When a small racing drone lands on its back, two of these, one on each side of the tilting camera, must meet the ground before the antenna does. Each is held by two M2 screws, one at the tilt pivot, which is the datum, and one 14.8 mm below it, and lies flat against a fixed side plate, through which the screws reach the camera's frame, so that it tilts with the camera and the antenna; the antenna stands behind the camera, up to 19.4 mm above the pivot, and on one side its strip crosses this part's plane near two points, 19.5 mm behind and 7 mm up, and 11 mm behind and 18 mm up. The landing puts 10 N on each, and 10,000 a year are wanted, in one shape for both sides.

The ground must be met above 19.4 mm, yet the antenna needs a way through the plane. A ring answers both. It is 27.6 mm outside, centred 11.4 mm behind and 12.4 mm above the pivot, so its top stands at 26.2 mm, nearly 7 mm over the antenna. The 22 mm hole lets the strip pass.

A leg runs down from the ring to the two 2.2 mm screw holes, with a rounded window to save weight. The shape is flat and has no hand, so the same piece turns up on either side. It is drilled and routed from 1.6 mm glass-epoxy, which also doesn't short the antenna as a metal ring might.

The ring's band is 2.8 mm wide. Squeezed by 10 N it bends with 0.318 × 10 × 12.4 = 39 N mm on 1.6 × 2.8² / 6 = 2.1 mm³, about 19 MPa, far below the laminate's 400.

The part in FreeCAD (millimetres):

```python
"""Loop plate. Lies flat: x runs backward, y up from the pivot."""

import math

import FreeCAD as App
import Part
from FreeCAD import Vector

CLEAR_D = 2.2
PLATE_T = 1.6
CORNER_R = 0.8
TOWER_T = PLATE_T
TILT_ARM = 14.8
LOOP_CENTRE, LOOP_R, LOOP_HOLE_R, LOOP_FOOT_R = Vector(11.4, 12.4, 0), 13.8, 11, 2.6
LOOP_LEG = [Vector(-3.5, 0, 0), Vector(9.6, 0, 0)]
LOOP_WINDOW = [Vector(-1.3, -3.3, 0), Vector(6, -3.3, 0), Vector(2.2, -11.2, 0), Vector(-1, -11.2, 0)]


def near(solid, *points):
    """The plate's upright edges that stand at the points."""
    middle = Vector(0, 0, TOWER_T / 2)
    return [min(solid.Edges, key=lambda e: e.CenterOfMass.distanceToPoint(p + middle)) for p in points]


foot = [Vector(-LOOP_FOOT_R, -TILT_ARM - LOOP_FOOT_R, 0), Vector(1.9, -TILT_ARM - LOOP_FOOT_R, 0)]

# The leg's rear side ends where it meets the loop
along = LOOP_LEG[1] - foot[1]
along.normalize()
to_centre = LOOP_CENTRE - foot[1]
reach = to_centre.dot(along)
half_chord = math.sqrt(LOOP_R**2 - (to_centre.dot(to_centre) - reach**2))
rear = foot[1] + along * (reach - half_chord)

front = LOOP_CENTRE - Vector(LOOP_R, 0, 0)
leg = Part.makePolygon([front, LOOP_LEG[0], foot[0], foot[1], rear])
arc = Part.Arc(rear, LOOP_CENTRE + Vector(LOOP_R, 0, 0), front).toShape()
side = Part.Face(Part.Wire(leg.Edges + [arc]))
loop = side.extrude(Vector(0, 0, TOWER_T))
loop = loop.makeFillet(2.4, near(loop, *foot))
loop = loop.makeFillet(3, near(loop, rear))
loop = loop.cut(Part.makeCylinder(LOOP_HOLE_R, TOWER_T, LOOP_CENTRE))

corners = LOOP_WINDOW[::-1]
window = Part.Face(Part.makePolygon(corners + corners[:1])).extrude(Vector(0, 0, TOWER_T))
window = window.makeFillet(CORNER_R, near(window, *corners))
loop = loop.cut(window)

for y in (0, -TILT_ARM):
    loop = loop.cut(Part.makeCylinder(CLEAR_D / 2, TOWER_T, Vector(0, y, 0)))

result = loop
Part.show(result)
```
